Design the middle section of a mini servo's case, 200,000 a year, for dry use. Origin: case centre, z from the servo's underside. Covers join at z 6.6 (28.6 x 13.6 mm) and 19.6 (28.8 x 13.8). Four 1.4 mm screws pass at x ±5.25, y ±12.75.

On x 0 it carries:
- output bearing 6 x 2, y 8.5, z 17 to 19
- fixed gear pins: 1.2 at y 2.35, gears from z 19.4; 1.0 at y −2.9, gears from z 18.05
- motor 12 x 15, flats 10 apart facing x, nose 4, y −7.1, face z 17.1
- potentiometer 8 square, bush 4.6, y 8.5, face z 12.6, with a 3.4 coupling above

A board 11.5 wide, y −0.8 to 13 with its +y corners bevelled by 3.1, stops at z 7.1. The bottom cover's lead notch, in its +y end, 5.6 wide at z 2.4 and opening upward by 3° a side, is closed down to z 3.8, onto the lead's rubber grommet. A 1.2 mm pin on the output, radius 3.3, z 20.15 to 22.75, stops 105° either side of +y with 95 N, clear of an 8.2 mm wheel round y 2.35.

Every axis of the servo is set here, so I want all seats below the gears in one piece. At this volume that means an injection moulding, in PA6-GF30 for stiffness.

A 0.8 mm deck at z 17.9 parts the gears from the motor and sensor. The press seats are undersize: 5.96 for the bearing, 1.19 and 0.99 for the pins. The motor's nose and the potentiometer's bush slip into 4.05 and 4.65, which centre them. Ribs 10.15 apart hold the motor's flats against its torque. The 1.0 pin stands right over the motor, so its seat is only 0.85 long and the top cover has to steady its other end.

Two stop lugs rise from the deck, joined to the case's sides, and cradle 0.8 mm of the pin's width over a height of 2.35: 95 / (0.8 x 2.35) = about 51 MPa. Lips above and lugs below locate the covers, and a tongue shuts the lead notch. The screw holes are cored from both ends, so each core pin is only 6.5 long.

The part in build123d (millimetres):

```python
"""Middle case."""

import math
from collections import namedtuple
from build123d import *

width = 13.8
length = 28.8
corner_r = 0.8
draft = 0.5
lower_seam, upper_seam, seam_chamfer = 6.6, 19.6, 0.12
wall, low_wall, inside_r = 1.0, 0.9, 0.3
lip_t, lip_h, lug_h, lip_play = 0.85, 0.8, 1.2, 0.1  # lips and lugs that guide both covers on
screw_x, screw_y, post_r = 5.25, 12.75, 1.6  # corner posts round the case screws
screw_clear_d = 1.55
shaft_float = 0.1
module = 0.3
backlash, close_backlash = 0.02, 0.01  # each tooth is that much thinner
Gear = namedtuple("Gear", "teeth shift addendum thin", defaults=[backlash])
fourth_wheel = Gear(25, 0.1, 1, close_backlash)
motor_centres, pin_centres, output_centres = 4.2, 5.25, 6.15


def tip_d(gear):
    return module * (gear.teeth + 2 * gear.addendum + 2 * gear.shift)


output_y = 8.5
long_pin_y = output_y - output_centres
short_pin_y = long_pin_y - pin_centres
motor_y = short_pin_y - motor_centres
deck_z = 17.9
deck_t = 0.8
deck_gap = 0.15
gear_gap = 0.25
first_wheel_t = 1.1
second_wheel_t = 0.6
third_wheel_t = 0.8
fourth_wheel_t = 1.2
first_z = deck_z + deck_gap
second_z = first_z + first_wheel_t + gear_gap
third_z = second_z + second_wheel_t + gear_gap
fourth_z = third_z + third_wheel_t + gear_gap
output_gear_z = fourth_z + fourth_wheel_t + gear_gap
long_pin_d, short_pin_d, pin_post_d = 1.2, 1.0, 2.8  # the thinner pin rubs less under the first and third gear
pin_fit = 0.01
long_pin_z = 17.0
Bearing = namedtuple("Bearing", "bore outside width")
lower_bearing = Bearing(3, 6, 2)
lower_bearing_z = 17.0
seat_fit = 0.04
lead_in = 0.2
stop_pin_d = 1.2
stop_pin_l = 5
stop_pin_r = 3.3
stop_hole_depth = 2.4
stop_pin_z = output_gear_z + stop_hole_depth - stop_pin_l
stop_angle = 105
stop_lug_x, stop_lug_t, stop_lug_gap = 5.55, 3.4, 0.3  # each lug grows out of the side wall and cradles the pin against the stall torque
key_l = 3.4
key_z = lower_bearing_z - shaft_float - key_l
pot_w = 8.0
pot_corner_r = 1.0
pot_bush_d = 4.6
pot_shaft_l = 2.6
pot_face_z = key_z + key_l / 2 - pot_shaft_l
pocket_play, pot_corner_play, pilot_play = 0.15, 0.2, 0.05
rib_t, pocket_wall_z = 0.8, 10.0
lug_y = screw_y - post_r - lip_play - rib_t / 2
post_gap = 1.1  # the rear ribs stand clear of the screw posts, so that the mould has no thin fin there
pot_rib_ys = (2 * output_y - lug_y, lug_y - post_gap)
motor_d = 12.0
motor_flats = 10.0
motor_l = 15.0
motor_nose_d = 4.0
motor_z, motor_rib_pitch = deck_z - deck_t, 3.0
board_front_y = -0.8
board_t = 0.8
board_z = 6.3
board_ledge_x, board_play = 4.95, 0.1
board_rib_ys = (1.8, pot_rib_ys[0])
lug_ys = (-lug_y, board_front_y - board_play - rib_t / 2)
lead_z = 2.4
grommet_w = 5.6
grommet_h = 2 * (lead_z - wall)
notch_draft = 3  # of the sides of the bottom cover's notch, where the mould's halves shut on each other
tongue_draft = 1  # of the faces of the middle case's tongue; its sides follow the notch
UP = (Align.CENTER, Align.CENTER, Align.MIN)
screws = [(sx * screw_x, sy * screw_y) for sy in (1, -1) for sx in (1, -1)]


def slope(angle):
    return math.tan(math.radians(angle))


def level(z):
    return Plane.XY.offset(z)


def inset_at(z):
    """The case is widest at the upper seam and narrows by its draft."""
    return abs(z - upper_seam) * slope(draft)


def case_outline(z, inset=0.0):
    inset += inset_at(z)
    with BuildSketch(level(z)) as outline:
        RectangleRounded(width - 2 * inset, length - 2 * inset, max(corner_r - inset, 2 * inside_r))
    return outline.sketch


def corner_blocks(z, r):
    """Four blocks that reach from r inside the screws out past the corners."""
    size = 8
    with BuildSketch(level(z)) as blocks:
        with GridLocations(2 * (screw_x - r) + size, 2 * (screw_y - r) + size, 2, 2):
            RectangleRounded(size, size, r)
    return blocks.sketch


def side_ribs(z, inner_x, ys, thick, outer_x=width / 2):
    """Pairs of ribs that stand in from the side walls."""
    with BuildSketch(level(z)) as ribs:
        with Locations(*((0, y) for y in ys)), GridLocations(inner_x + outer_x, 0, 2, 1):
            Rectangle(outer_x - inner_x, thick)
    return ribs.sketch


def case_room():
    """The room under the deck for motor, potentiometer and board, with its walls and ribs"""
    pot_wall_y, motor_wall_y = output_y - pot_w / 2 - pocket_play - rib_t / 2, motor_y + motor_d / 2 + pocket_play + rib_t / 2
    pad_foot_z = lower_bearing_z - deck_t
    with BuildPart() as room:
        extrude(case_outline(lower_seam, low_wall), amount=motor_z - lower_seam, taper=draft)
        fillet(room.edges().group_by(Axis.Z)[-1], inside_r)
        extrude(corner_blocks(motor_z, post_r), amount=lower_seam - motor_z, taper=draft, mode=Mode.SUBTRACT)
        with BuildSketch(level(lower_seam)):  # the rear posts are eased for the potentiometer's corners
            with Locations((0, output_y)):
                RectangleRounded(pot_w, pot_w, pot_corner_r)
            offset(amount=pot_corner_play + (pot_face_z - lower_seam) * slope(draft))
        extrude(amount=pot_face_z + pot_corner_play - lower_seam, taper=draft)
        with BuildSketch(level(motor_z)):
            with Locations((0, pot_wall_y), (0, motor_wall_y)):
                Rectangle(width, rib_t + 0.06)
        extrude(amount=pocket_wall_z - motor_z, taper=draft, mode=Mode.SUBTRACT)
        motor_rib_ys = (motor_y - motor_rib_pitch / 2, motor_y + motor_rib_pitch / 2)
        extrude(side_ribs(motor_z, (motor_flats + pocket_play) / 2, motor_rib_ys, rib_t + 0.15), amount=pocket_wall_z - motor_z, taper=draft, mode=Mode.SUBTRACT)
        extrude(side_ribs(motor_z, pot_w / 2 + pilot_play, pot_rib_ys, rib_t + 0.3), amount=pocket_wall_z - motor_z, taper=draft, mode=Mode.SUBTRACT)
        with Locations((0, pot_wall_y, pad_foot_z)):  # pad under the lower bearing and the long pin
            Box(pot_w + 0.4, length, deck_z - pad_foot_z, align=(Align.CENTER, Align.MIN, Align.MIN), mode=Mode.SUBTRACT)
            Box(pin_post_d, pot_wall_y - long_pin_y + pin_post_d / 2, deck_z - pad_foot_z, align=(Align.CENTER, Align.MAX, Align.MIN), mode=Mode.SUBTRACT)
        with BuildSketch(level(pad_foot_z)):  # collar round the drive key; the potentiometer seats on its end
            with Locations((0, output_y)):
                Circle(pot_bush_d / 2 + low_wall)
        extrude(amount=pot_face_z - pad_foot_z, taper=draft, mode=Mode.SUBTRACT)
    return room.part


def lead_notch(reach, top_z=lower_seam, play=0.0):
    """The notch from the floor to the rim of the bottom cover, as wide as the grommet at the lead's level"""
    floor_x, top_x = (grommet_w / 2 - play + (z - lead_z) * slope(notch_draft) for z in (wall, top_z))
    with BuildPart() as notch:
        with BuildSketch(Plane.XZ.offset(-screw_y)):
            Polygon((-floor_x, wall), (floor_x, wall), (top_x, top_z), (-top_x, top_z), align=None)
        extrude(amount=-reach)
    return notch.part


def cover_guides():
    """The lugs that locate the bottom cover, and the tongue that shuts its notch and squeezes the grommet"""
    tongue_z = lower_seam + seam_chamfer
    with BuildPart() as guides:
        extrude(side_ribs(lower_seam, board_ledge_x + 0.01, lug_ys, rib_t, width / 2 - inset_at(lower_seam) - low_wall - lip_play), amount=-lug_h)
        chamfer(guides.edges().group_by(Axis.Z)[0], lead_in)
        with BuildPart():
            with BuildSketch(level(tongue_z)):
                with Locations((0, length / 2 - inset_at(tongue_z) - low_wall / 2)):
                    Rectangle(width, low_wall)
            extrude(amount=lead_z + grommet_h / 2 - tongue_z, taper=tongue_draft)
            add(lead_notch(2 * wall, tongue_z, lip_play), mode=Mode.INTERSECT)
        chamfer(guides.edges().group_by(Axis.Z)[0].filter_by(Axis.Y), lead_in)
    return guides.part


def stop_lugs():
    """The end stops, beside the second and fourth wheel"""
    lug_top, pin_foot = output_gear_z - gear_gap, stop_pin_z - gear_gap
    at_stop = Location((0, output_y), 90 - stop_angle)
    with BuildPart() as lugs:
        with BuildSketch(level(deck_z)):
            with Locations(at_stop), Locations((lower_bearing.outside / 2 + lip_play, 0)):
                Rectangle(width / 2, stop_lug_t, align=(Align.MIN, Align.MAX))
            Rectangle(2 * stop_lug_x, length, mode=Mode.INTERSECT)
            with Locations((0, long_pin_y)):
                Circle(tip_d(fourth_wheel) / 2 + stop_lug_gap, mode=Mode.SUBTRACT)
        extrude(amount=lug_top - deck_z, taper=draft)
        with Locations(at_stop), Locations((stop_pin_r, 0, pin_foot)):
            Cylinder(stop_pin_d / 2, stop_pin_l, align=UP, mode=Mode.SUBTRACT)
        mirror(about=Plane.YZ)
    return lugs.part


lower_seat_top = lower_bearing_z + lower_bearing.width
with BuildPart() as case:
    extrude(case_outline(upper_seam), amount=lower_seam - upper_seam, taper=draft)
    chamfer(case.edges().group_by(Axis.Z)[0] + case.edges().group_by(Axis.Z)[-1], seam_chamfer)
    add(case_room(), mode=Mode.SUBTRACT)
    with BuildSketch(level(upper_seam)):  # lips that enter the top cover
        Rectangle(width - 2 * (wall + lip_play), 2 * (screw_y - post_r - 2 * lip_play))
    extrude(amount=lip_h)
    chamfer(case.edges().group_by(Axis.Z)[-1], lead_in)
    with BuildSketch(level(deck_z)):  # sunk gear deck
        Rectangle(width - 2 * (wall + lip_play + lip_t), length - 2 * wall)
        add(corner_blocks(0, post_r), mode=Mode.SUBTRACT)
    extrude(amount=upper_seam + lip_h - deck_z, mode=Mode.SUBTRACT)
    # Ribs that carry the lugs, webs that join the front pair to the screw posts, and ribs that the board stops on
    for ys, tip_z in ((lug_ys, lower_seam), ([post_r - screw_y], lower_seam), (board_rib_ys, board_z + board_t)):
        extrude(side_ribs(motor_z, board_ledge_x - 0.09, ys, rib_t + 0.2, width / 2 - low_wall / 2), amount=tip_z - motor_z, taper=draft)
    add(cover_guides())
    with BuildSketch(level(motor_z)):  # the motor's way in, past the ribs
        with Locations((0, motor_y)):
            Circle((motor_d + pocket_play) / 2)
            Rectangle(motor_flats + pocket_play, 2 * motor_d, mode=Mode.INTERSECT)
    extrude(amount=-motor_l, mode=Mode.SUBTRACT)
    with Locations((0, output_y, deck_z)):  # lower bearing seat
        Cylinder(lower_bearing.outside / 2 + rib_t, lower_seat_top - deck_z, align=UP)
    for y, z in ((long_pin_y, second_z), (short_pin_y, first_z)):  # thrust bosses
        with Locations((0, y, deck_z)):
            Cylinder(pin_post_d / 2, z - deck_z, align=UP)
    with Locations((0, output_y, lower_seat_top)):
        CounterSinkHole((lower_bearing.outside - seat_fit) / 2, lower_bearing.outside / 2 + lead_in, lower_bearing.width, 60)
    with BuildSketch(level(pot_face_z)):  # the potentiometer's bush centres it
        with Locations((0, output_y)):
            Circle((pot_bush_d + pilot_play) / 2)
    extrude(amount=lower_bearing_z - pot_face_z, taper=draft, mode=Mode.SUBTRACT)
    add(stop_lugs())
    with Locations((0, long_pin_y, second_z)):
        CounterSinkHole((long_pin_d - pin_fit) / 2, long_pin_d / 2 + 0.1, second_z - long_pin_z, 60)
    with Locations((0, short_pin_y, first_z)):
        CounterSinkHole((short_pin_d - pin_fit) / 2, short_pin_d / 2 + 0.1, first_z - motor_z, 90)
    with Locations(Location((0, motor_y, motor_z), (180, 0, 0))):  # the motor's nose centres it
        CounterSinkHole((motor_nose_d + pilot_play) / 2, motor_nose_d / 2 + lead_in, deck_t, 60)
    middle_z = (lower_seam + upper_seam) / 2
    for reach in (upper_seam - middle_z, lower_seam - middle_z):  # screw holes, cored from both ends
        with BuildSketch(level(middle_z + reach)):
            with Locations(*screws):
                Circle(screw_clear_d / 2 + 0.03)
        extrude(amount=-reach, taper=draft, mode=Mode.SUBTRACT)

result = case.part
```
